- Two of these plates, 36 mm apart, form a robot's forearm between its twist joint and its wrist. 40 a year.
- Datum: the wrist's yaw axis, which runs through both plates; x to the rear, z up.
- Wrist bearing: 13 mm outside, with a 15 mm flange on the inner face and 3.9 mm of width behind the flange.
- Top: a cross plate, 48 mm deep and 6 mm thick, with its upper face at z = 97 and M3 threads at x = ±19, z = 94.
- Wrist drive bracket: at z = 18.5, M2.5 threads at x -21 and 3, and 2.5 mm dowels at x -13 and -4. Its front face is at x = -30.
- The drive's worm pushes the bracket up or down with 250 N at peak, and forward with 91 N. Both act where the worm meets its wheel, at x = -12, z = 0.
- The hand's rear cheek stands 27 mm behind the axis. Its top is round, with 19 mm radius about a point 32 mm below the axis. It rises as the hand yaws by up to 30 degrees.

The bearing decides the thickness. It needs 3.9 mm behind its flange, and a 5 mm plate holds that with its outer face left clear. The plate is milled from aluminium 6061-T6. The bearing's bore is 0.01 mm under size, for a light press fit.

The worm's push reaches the plates through four dowels, two in each, so each plate takes 125 N up or down and 45.5 N forward. This acts 8 mm in front of the rear dowel and 18.5 mm below it, and the two dowels are 9 mm apart. At worst the front dowel therefore carries (125 x 8 + 45.5 x 18.5) / 9 = 205 N, and the rear one about 80 N the other way. On 2.5 x 5 mm of plate, 205 N is 16 N/mm2, which 6061-T6 bears easily. The M2.5 screws beside them only clamp.

At the top the plate is 58 mm deep, more than the cross plate that it is screwed to. In front it runs down to the bracket's face at x = -30.

Toward the wrist it narrows to 16 mm and ends 12 mm below the axis. This keeps it well clear of the hand. Where the rear cheek is wide enough to meet a plate, it comes to x = 36 at 30 degrees of yaw, about 9 mm below the axis. The plate's edge lies near x = 10 there.

CAD program (CadQuery, mm):

```python
"""Forearm side. Here x points to the rear and y up; the wrist's yaw axis lies at x = 0, y = -190, and z = 0 is the middle of the thickness."""

import cadquery as cq

CLEAR = {1.6: 1.8, 2: 2.4, 2.5: 2.9, 3: 3.4, 4: 4.5, 5: 5.5, 6: 6.6, 8: 9}
SLIP = 0.02
TIGHT = 0.02
F686_D = 13
WRIST_PIN = (2.5, 10)
SMALL_TWIST_GAP = 11  # from the block to what the gear carries
FOREARM = 190
ARM_PLATE = 5
FOREARM_TWIST_AT = 82
WRIST_TOP = (48, 6)
WRIST_WALL = 5
WRIST_WALL_AT = 16
WRIST_TOP_SCREWS = 19
WRIST_WALL_Y = (-30, 8)
WRIST_WALL_SCREWS = (-21, 3)
WRIST_END_R = 12
WRIST_WALL_PINS = (-13, -4)

WRIST_TOP_Z = -FOREARM_TWIST_AT - SMALL_TWIST_GAP
WRIST_WALL_Z = WRIST_WALL_AT - FOREARM


def forearm_side_screws():
    return [(side * WRIST_TOP_SCREWS, WRIST_TOP_Z - WRIST_TOP[1] / 2) for side in (1, -1)], [(y, WRIST_WALL_Z + WRIST_WALL / 2) for y in WRIST_WALL_SCREWS]


half, (top, wall) = WRIST_TOP[0] / 2 + 2, forearm_side_screws()
pins = [(y, WRIST_WALL_Z + WRIST_WALL / 2) for y in WRIST_WALL_PINS]

# The shallow bend in the front edge stays sharp; the other corners are rounded
plate = (
    cq.Workplane("XY")
    .workplane(offset=-ARM_PLATE / 2)
    .polyline([(-half, WRIST_TOP_Z), (WRIST_WALL_Y[0], WRIST_WALL_Z + 16), (WRIST_WALL_Y[0], WRIST_WALL_Z - 4), (-7, -FOREARM - WRIST_END_R), (9, -FOREARM - WRIST_END_R),
               (14, -FOREARM), (half + 6, WRIST_TOP_Z - 16), (half + 6, WRIST_TOP_Z)])
    .close()
    .extrude(ARM_PLATE)
    .edges("|Z")
    .filter(lambda e: abs(e.Center().y - (WRIST_WALL_Z + 16)) > 1)
    .fillet(3)
)

result = (
    plate.faces(">Z").workplane(origin=(0, 0, 0))
    .pushPoints([(0, -FOREARM)]).hole(F686_D - TIGHT / 2)
    .pushPoints(top).hole(CLEAR[3])
    .pushPoints(wall).hole(CLEAR[2.5])
    .pushPoints(pins).hole(WRIST_PIN[0] + SLIP)
)
```
